- Joins the vertical saddle of a dispensing robot to the bar that holds its valves.
- Datum: the saddle's upper pair of threads; u down, v from the centre line.
- Saddle: two cheek faces from v 41.5 to 55 on each side, M5 threads at u 0 and 47, v ±48.5, and two 4 mm dowels standing 4 out at u 81.25, v ±48.5.
- A fixed cover passes between the cheeks, 1.5 mm behind their faces.
- Bar: 25 square, on the front, centred at u 182.75, with M5 nuts at v ±35.
- For taller work the plate must also hang 20 to 25 mm higher, without losing its alignment.
- Other makes of valve holder should screw on at the front, with M5 or M3.
- Load: 3 kg, 50 mm in front of the plate.
- Annual need: 300.

The plate needs two flat, parallel faces and accurate holes. It is 6061-T6, faced on both sides, drilled, tapped and anodised, 110 wide and 211 long.

Eight millimetres is set by the screws. An M5 head sinks 5.2 mm and leaves 2.8 under it, so heads lie flush on both sides. At the back this matters, because the bar's two screws enter there and the cover is only 1.5 mm away. The load hardly counts: 1.47 N m on a section of 110 x 8 gives 1.3 MPa.

Four rows of counterbored holes, 23.5 apart, serve the saddle's two rows of threads at either height. Each height has its own hole and slot for the dowels, so the plate comes back straight. The slot runs across, and takes up any error in the dowels' spacing.

The remaining face carries a field of M5 and M3 threads for other holders.

The model, in CadQuery:

```python
"""Tool plate. Drilled for several kinds of valve holder; the second and fourth rows of counterbores hang it one step higher.

x is the brief's u less 35.25, y is v, and z runs from the back face to the front."""

import cadquery as cq

SIDES = (-1, 1)
CLEAR = {3: 3.4, 4: 4.5, 5: 5.5, 6: 6.6, 8: 9}
COUNTERBORE = {3: 6.2, 4: 7.6, 5: 9.5, 6: 11, 8: 14}
PEG_SLIP = 4.03
PEG_PILOT = 3.8
PEG_SLOT = 6
PEG_OUT = 4
CHEEK_V = 48.5
TOOL_STEP, TOOL_W, TOOL_TOP, TOOL_L, TOOL_T, TOOL_SEAT = 23.5, 110, -51, 211, 8, 5.2
TOOL_LIFT = 5  # from the saddle's middle, where Z_PEGS count from, up to the plate's origin at the lower height
Z_PEGS = [(41, s * CHEEK_V) for s in SIDES]
TOOL_PEGS = [[(u + TOOL_LIFT + rise, v) for u, v in Z_PEGS] for rise in (0, TOOL_STEP)]
BAR = 25
BAR_SCREWS = 35


def reamed(point, d, depth):
    """Blind holes for the 4 mm dowels."""
    x, y = point
    return (
        cq.Workplane("XZ")
        .polyline([
            (0, 0),
            (d / 2 + 0.3, 0),
            (d / 2, 0.3),
            (d / 2, depth + 0.3),
            (PEG_PILOT / 2, depth + 0.3),
            (PEG_PILOT / 2, depth + 1.3),
            (0, depth + 1.3),
        ])
        .close()
        .revolve(360, (0, 0), (0, 1))
        .translate((x, y, 0))
    )


def hole_and_slot(body, points):
    """Takes two dowels that stand in a line along y: one locates and the other clocks."""
    slot = (
        cq.Workplane("XY")
        .pushPoints(points[1:])
        .slot2D(PEG_SLOT, PEG_SLIP + 0.02, 90)
        .extrude(PEG_OUT + 0.3)
    )
    return body.cut(reamed(points[0], PEG_SLIP, PEG_OUT)).cut(slot)


def pairs(rows, v):
    return [(u, s * v) for u in rows for s in SIDES]


upper = [(k * TOOL_STEP + 1, v) for k in range(-2, 2) for v in (-22, CHEEK_V)]
front = cq.Workplane("XY", origin=(0, 0, TOOL_T))

part = (
    cq.Workplane("XY")
    .box(TOOL_L, TOOL_W, TOOL_T, centered=(False, True, False))
    .translate((TOOL_TOP, 0, 0))
    .edges("|Z")
    .fillet(2)
)
part = (
    part.copyWorkplane(front)
    .pushPoints(pairs([k * TOOL_STEP for k in (-1.5, -0.5, 0.5, 1.5)], CHEEK_V))
    .cboreHole(CLEAR[5], COUNTERBORE[5], TOOL_SEAT)
)
part = (
    part.faces("<Z")
    .workplane(origin=(0, 0, 0))
    .pushPoints(pairs([TOOL_TOP + TOOL_L - BAR / 2], BAR_SCREWS))
    .cboreHole(CLEAR[5], COUNTERBORE[5], TOOL_SEAT)
)
part = (
    part.copyWorkplane(front)
    .pushPoints(upper + pairs((59, 91, 123), 35) + pairs((71, 112), 32.5) + pairs((122, 132), 10) + pairs((122, 132), 20))
    .hole(5)
)
part = (
    part.copyWorkplane(front)
    .pushPoints([(-33, -37), (-33, -24), (122, -51), (132, -51)])
    .hole(3)
)
for row in TOOL_PEGS:
    part = hole_and_slot(part, row)  # one pair for each height

result = part
```
